A retracting drone leg is worked by a flat link, and this pin joins the link to the leg. Measure along the pin from the link's mid-plane.

The link is 2.66 mm thick and swings in a fork 12 mm wide overall with a 3 mm gap. Both have 6.00 mm holes. On the positive side a loose spacer 4 mm long lies against the fork. Outside it hooks the loop of a tension spring, 0.9 mm wire, pulling about 25 N.

The link may push with 2,500 N in a hard landing. Otherwise the pin sees slow swinging, dust and rain.

Room is tight: as the leg rises, the pin passes a block whose face is at -7.5 mm, and a side plate stands at +15.5 mm. The leg, and the fork with it, has 0.2 mm of play to each side. For service it must be released from the positive side. We need 2,000 a year.

The block leaves only 1.5 mm beside the fork, so that end gets a thin head, 8 mm across and 0.7 mm thick, which passes with 0.8 mm to spare while it lies against the fork and the leg stands central. The pin has 0.3 mm of end play (17.9 to the groove's far side, less 12, 4, 0.9 and the clip's 0.7), and the leg's 0.2 mm comes on top, so that 0.3 mm stays free at the worst. A head 1 mm thick would have nothing left there, and could rub on the block. The other end has a groove for a standard E-clip.

The pin is turned from 420 stainless bar, since it works wet and unpainted. At 5.96 mm it turns freely in the 6.00 mm holes. The link's 2,500 N is shared by two sections of 27.9 mm², which gives 45 MPa in shear. Bending between the fork's ears adds at most about 185 MPa.

From head to groove is 17.1 mm: 12 for the fork, 4 for the spacer and 1.1 for the 0.9 mm spring loop, which so stays free to turn. The groove is 5 mm in diameter and 0.8 wide. The pin ends 1.2 mm beyond it, at +13.1 mm, clear of the side plate.

The part in CadQuery (millimetres):

```python
"""Link pin. z = 0 is the underside of its head, at -6 mm from the link's mid-plane; +z is the positive side."""

import cadquery as cq

CLIPS = {4: (3.2, 7, 0.6, 0.7), 6: (5, 11, 0.7, 0.8)}  # DIN 6799, by shaft: groove, outside, thickness, width of the groove
SPRING_SPACER = 4
FORK_W = 12
LINK_HOLE, LINK_FIT, PIN_HEAD_D, PIN_HEAD_T, PIN_END = 6, 5.96, 8, 0.7, 2  # the link's two pins; the head's thickness is this one's own, to pass the block
LINK_PIN_GRIP = FORK_W + SPRING_SPACER + 1.1


def clip_groove(d, z):
    groove, _, _, width = CLIPS[d]
    return cq.Workplane("XY", origin=(0, 0, z)).circle(d).circle(groove / 2).extrude(width)


def pin_profile(grip):
    """Radius and z, from the tip to the head."""
    r, tip, head = LINK_FIT / 2, grip + PIN_END, PIN_HEAD_D / 2
    return [(r - 0.3, tip), (r, tip - 0.3), (r, 0), (head, 0), (head, -PIN_HEAD_T)]


grip = LINK_PIN_GRIP

pin = (
    cq.Workplane("XZ")
    .polyline([(0, grip + PIN_END), *pin_profile(grip), (0, -PIN_HEAD_T)])
    .close()
    .revolve(360, (0, 0), (0, 1))
    .cut(clip_groove(LINK_HOLE, grip))
)

result = pin
```
